A robot's head hangs from a servo shaft. So that the shaft does not carry the head's tipping moment alone, a second bearing is needed under the head. This part is the moving half of it.

- Datum: the flat underside of the head's deck, on the swing axis.
- The deck has a 9.2 mm centre hole, which the servo's horn closes 2.5 mm above the datum, and four 2 mm tapping screws on a 15 mm circle, which reach 5.5 mm below the datum.
- The fixed half is a reamed 20 mm bore in printed PLA, from 2.5 to 9.5 mm below the datum.
- An M3 screw with a 5.6 mm head is driven up the axis from below, after this part is in place.
- Side load up to 20 N; 30° each way at up to 300°/s; no lubrication.
- Five a year are enough.

It runs dry against PLA, so the material is acetal, which slides well unlubricated. It is turned from bar, with the running face, the seat and the pilot in one chucking so that they share an axis.

The running diameter is 19.94 mm, for 0.06 mm of play in the bore. The length of 9.5 mm ends flush with the bore's lower end, so about 6 mm of the bore carries, after lead-in and chamfer. The pressure is only 20/(20 x 6) = 0.17 MPa.

A pilot of 9 mm diameter and 2 mm height centres the part in the deck. The axis is bored 6.2 mm right through for the M3 screw's head and its driver, which leaves the pilot a 1.4 mm wall.

The four pilot holes are 1.6 mm wide and 7 mm deep, so the screws do not bottom. They leave 1.7 mm of wall to the running face. Both ends have a 0.3 mm chamfer.

The model, in CadQuery:

```python
"""Swing journal. Screwed under the head's deck; the M3 screw on the axis is driven through its bore."""

import cadquery as cq

LEAD_IN = 0.3
PILOT_2 = 1.6
DRIVER_HOLE = 6.2  # passes a driver and the head of an M3 screw
DISC_CIRCLE = 15
SWING_BORE = 20
SWING_PLAY = 0.06
SWING_FOOT = -14.5
JOURNAL_PILOT, JOURNAL_PILOT_H, JOURNAL_HOLE_L = 9, 2, 7
DECK_T = 5

length = -DECK_T - SWING_FOOT
disc_screws = (
    cq.Workplane("XY")
    .polarArray(DISC_CIRCLE / 2, 0, 360, 4)
    .circle(PILOT_2 / 2)
    .extrude(-JOURNAL_HOLE_L)
)
journal = (
    cq.Workplane("XY")
    .circle((SWING_BORE - SWING_PLAY) / 2)
    .extrude(-length)
    .faces(">Z")
    .workplane()
    .circle(JOURNAL_PILOT / 2)
    .extrude(JOURNAL_PILOT_H)
    .faces("<Z or >Z")
    .edges()
    .chamfer(LEAD_IN)
    .faces(">Z")
    .workplane()
    .hole(DRIVER_HOLE)
    .cut(disc_screws)
)

result = journal
```
